A thin rod drives a foam disc inside the sealed chamber of a small hot-air engine. This part leads the rod through the chamber's top plate. Heights are from the plate's upper face.

- Rod: ground stainless steel, 1.97 mm, moving 8 mm up and down.
- Plate: 1 mm thick, with a 4.1 mm hole. A thin M4 nut, 2 mm high, is available for the underside.
- The disc rises to 4.6 mm below the datum. The rod's end fitting comes down to 8 mm above it.
- A column with a 13 mm foot stands 15 mm behind the rod.
- The guide alone may tilt the disc's edge, 34 mm from the rod, by no more than 0.2 mm.
- No oil and no rubbing seal: the drive has almost no force to spare. The air inside swings by 0.05 bar.
- 20,000 a year.

With no oil and no rubbing seal, the rod can only be sealed by a long, close bore. I turn the guide from brass, which runs well dry against ground stainless, and ream it to 2.00 mm. That leaves 0.03 mm of play.

The bore runs the full 10.2 mm: 7 mm above the plate and 3.2 mm below its upper face. The disc's edge can then tilt by 0.03/10.2 × 34 = 0.1 mm. The top stays 1 mm under the rod's fitting, and the spigot ends 1.4 mm above the disc.

The M4 spigot takes the 1 mm plate and the 2 mm nut with 0.2 mm to spare. Its thread starts 0.9 mm below the flange, inside the plate's hole, so the flange seats flat. The flange is 10 mm wide, leaving 3.5 mm to the column's foot, and narrows in a curve to a 4.6 mm top. Bore and flange are cut in one chucking, which keeps the rod square to the plate.

The part in CadQuery (millimetres):

```python
"""Rod guide."""

import cadquery as cq

NUT = 4
EDGE = 0.2
SPIGOT_L = 3.2
GUIDE_D, GUIDE_RIM, GUIDE_TOP_D, GUIDE_H, GUIDE_FLARE = 10, 1.7, 4.6, 7, 7.5
GUIDE_BORE = 2

guide = (
    cq.Workplane("XZ")
    .moveTo(GUIDE_TOP_D / 2, GUIDE_H)
    .lineTo(0, GUIDE_H)
    .lineTo(0, 0)
    .lineTo(GUIDE_D / 2, 0)
    .lineTo(GUIDE_D / 2, GUIDE_RIM)
    .radiusArc((GUIDE_TOP_D / 2, GUIDE_H), GUIDE_FLARE)
    .close()
    .revolve(360, (0, 0), (0, 1))
)

spigot = cq.Workplane("XY").circle(NUT / 2).extrude(-SPIGOT_L)  # threaded for the thin nut

result = (
    guide.union(spigot)
    .faces("<Z")
    .edges()
    .chamfer(EDGE)
    .faces("<Z")
    .workplane(origin=(0, 0, 0))
    .hole(GUIDE_BORE)
)
```
